The owner of a pool cleaner weakens its suction by opening a port in the top of the suction tray. We need the sliding lid, worked by a wet thumb.

Origin: centre of the port, on the tray's top face; plus is outward. The port is 52 mm long and 10 mm wide, through a 2 mm wall. Guide strips 1.2 mm high stand 18.4 mm apart. The lid opens inward by 36 mm and may cover from −66 to +29 mm over its whole travel.

A leaf spring under the tray holds the setting by friction. Its 2.9 mm thread-forming screw enters from below, at +18 mm when shut. The leaf's tips stand 7.45 mm above its seat and should be bent by 0.45 mm. Suction on the lid is under 1 N. Chlorinated water and sun; 40,000 a year.

A lid that slides on plastic for years, wet or dry, suggests acetal, and the grip and rails suggest moulding. It must be a copolymer grade stabilised for sun and pool chlorine, as plain acetal chalks and turns brittle.

The plate is 58 mm long and 18 mm wide, so it overlaps both ends of the port when shut. It is 1.5 mm thick in the middle, with a 3 mm bead along each edge. Open, it leaves 34 mm of the port free. A cross grip, 11 mm high, takes the thumb.

Two rails hang 2 mm into the port. They are 52 − 36 = 16 mm long, so they meet the port's ends at exactly the wanted travel, and no other stop is needed. With 0.15 mm a side they also guide the lid.

The boss for the leaf is 9 mm long: less the 2 mm wall, that leaves 7 mm for tips that stand 7.45 mm high, which gives the 0.45 mm of bend. Its pilot is 2.3 mm.

The model, in CadQuery:

```python
"""Slider. Covers the relief port; its two rails run in the port and stop at its ends.

The origin is the middle of the plate's underside: with the lid shut, 1 mm inward of the port's centre.
PORT_X, SLIDER_X and LEAF_X count from the middle of the cleaner.
"""

import math
import cadquery as cq

THIN = 2
DRAFT = math.tan(math.radians(0.6))
LEAD = 0.4
SMALL_PILOT = 2.3
SMALL_BOSS = 6.2
PORT_X, PORT_HALF, SLIDER_X, SLIDER_LENGTH, SLIDER_HALF, SLIDER_TRAVEL = (127, 179), 5, 152, 58, 9, 36
LEAF_X = (sum(PORT_X) + SLIDER_TRAVEL) / 2
LEAF_DROP = 9

leaf = LEAF_X - SLIDER_X
plate = (
    cq.Workplane("YZ", origin=(-SLIDER_LENGTH / 2, 0, 0))
    .polyline([
        (SLIDER_HALF, 0), (SLIDER_HALF - 0.2, 3), (SLIDER_HALF - 3.6, 3), (SLIDER_HALF - 3.8, 1.5),
        (3.8 - SLIDER_HALF, 1.5), (3.6 - SLIDER_HALF, 3), (0.2 - SLIDER_HALF, 3), (-SLIDER_HALF, 0),
    ])
    .close()
    .extrude(SLIDER_LENGTH)
    .edges("|X and >Z").fillet(1.3)
)

# grip
grip_foot = 1.2 + DRAFT * 11
rib = (
    cq.Workplane("XZ")
    .polyline([(-grip_foot, 1), (grip_foot, 1), (1.2, 12), (-1.2, 12)])
    .close()
    .extrude(9, both=True)
)
grip = (
    cq.Workplane("YZ")
    .polyline([(7, 1), (6, 11), (-6, 11), (-7, 1)])
    .close()
    .extrude(2, both=True)
    .edges("|X and >Z").fillet(5)
    .intersect(rib)
)

rail_outer, rail_inner = PORT_HALF - 0.15, PORT_HALF - 2
rail_y = (rail_outer + rail_inner) / 2
rails = (
    cq.Workplane("XY")
    .pushPoints([(leaf, rail_y), (leaf, -rail_y)])
    .rect(PORT_X[1] - PORT_X[0] - SLIDER_TRAVEL, rail_outer - rail_inner)
    .extrude(-THIN)
)

# A round boss with a drafted hole for a thread-forming screw
boss_tip = (SMALL_BOSS + 0.4) / 2
pilot_mouth = (SMALL_PILOT + DRAFT * LEAF_DROP) / 2
post = (
    cq.Workplane("XZ", origin=(leaf, 0, 0))
    .polyline([
        (pilot_mouth - DRAFT * LEAF_DROP, 0),
        (boss_tip + DRAFT * LEAF_DROP, 0),
        (boss_tip, -LEAF_DROP),
        (pilot_mouth + LEAD, -LEAF_DROP),
        (pilot_mouth, LEAD - LEAF_DROP),
    ])
    .close()
    .revolve(360, (0, 0, 0), (0, 1, 0))
)

result = plate.union(grip).union(rails).union(post)
```
